A towing robot clamps the rail of a cart between a hook and two pads. The pads sit at the ends of a crossbar that moves toward the hook. Design the piece that holds the right-hand pad.

Datum: the centre of the crossbar's right end face; "rear" points to the hook.
- The crossbar is a 25 × 25 × 3 mm steel tube.
- The pad is a polyurethane strip, 14 mm wide, 80 mm high and 5 mm thick, to be glued on. Its middle lies 12 mm inboard of the end face, its glued side 28 mm to the rear, and its top level with the crossbar's top.
- The rail meets the pad 30 to 50 mm below the crossbar's middle.
- Highest force on the pad, if the actuator's force control fails: 2 kN toward the front.
- People handle carts close by, so no sharp edges.

300 a year, painted, indoors.

The pad sits inboard of the crossbar's end and behind it, so an angle reaches it: a side plate welded to the end face, and a 25 mm lip turned inward to carry the pad. Beyond the bend the lip keeps 15 mm of flat for the 14 mm strip.

The rail presses well below the crossbar, so the side plate grows downward toward the rear. It is 33 mm high at its front edge and 80 mm at the lip, which supports the pad over its full height.

The pad's force acts 14.5 mm inboard of the side plate's middle and bends it. Just behind the crossbar the plate is 77 mm high: 2000 × 14.5 / (77 × 5² / 6) = 90 MPa on average in 5 mm sheet, and more near the weld. In 3 mm it would reach about 235 MPa, the yield of S235.

Laser cutting and one bend suit 300 a year. The blank is tumbled, so its edges are safe to touch and hold paint.

CAD program (CadQuery, mm):

```python
"""Bracket right. The brief's datum, the centre of the crossbar's right end face, lies at (-123, 32.5, -34); y points to the rear, z up."""

import cadquery as cq

CROSSBAR, CROSSBAR_Z, JAW_Y, JAW_H = (25, 3, 246), -34, 60.5, 80  # the crossbar's side, wall and length, and the height of its middle; the pad's glued side (y) and height
JAW_T = 5
JAW_LIP = 25

BLOCK_BACK = 20  # the crossbar's front face (y), where the side plate begins
JAW_X, JAW_TOP = CROSSBAR[2] / 2 + JAW_T, CROSSBAR_Z + CROSSBAR[0] / 2


def make_bracket_left():  # presses the cart's rail against the hook
    x, top = JAW_X, JAW_TOP
    nearest = cq.selectors.NearestToPointSelector

    # the bent sheet, with an inside radius of JAW_T
    sheet = (
        cq.Workplane("XY", origin=(0, 0, top - JAW_H))
        .polyline([
            (x, BLOCK_BACK),
            (x, JAW_Y),
            (x - JAW_LIP, JAW_Y),
            (x - JAW_LIP, JAW_Y - JAW_T),
            (x - JAW_T, JAW_Y - JAW_T),
            (x - JAW_T, BLOCK_BACK),
        ])
        .close()
        .extrude(JAW_H)
        .edges(nearest((x, JAW_Y, top - JAW_H / 2)))
        .fillet(2 * JAW_T)
        .edges(nearest((x - JAW_T, JAW_Y - JAW_T, top - JAW_H / 2)))
        .fillet(JAW_T)
    )

    # the outline seen from the side
    side = (
        cq.Workplane("YZ")
        .polyline([
            (BLOCK_BACK, top),
            (BLOCK_BACK, top - CROSSBAR[0] - 8),
            (JAW_Y - 2 * JAW_T - 4, top - JAW_H),
            (JAW_Y, top - JAW_H),
            (JAW_Y, top),
        ])
        .close()
        .extrude(x)
        .edges(nearest((x / 2, BLOCK_BACK, top)))
        .fillet(2)
        .edges(nearest((x / 2, BLOCK_BACK, top - CROSSBAR[0] - 8)))
        .fillet(6)
    )
    return sheet.intersect(side)


result = make_bracket_left().mirror("YZ")
```
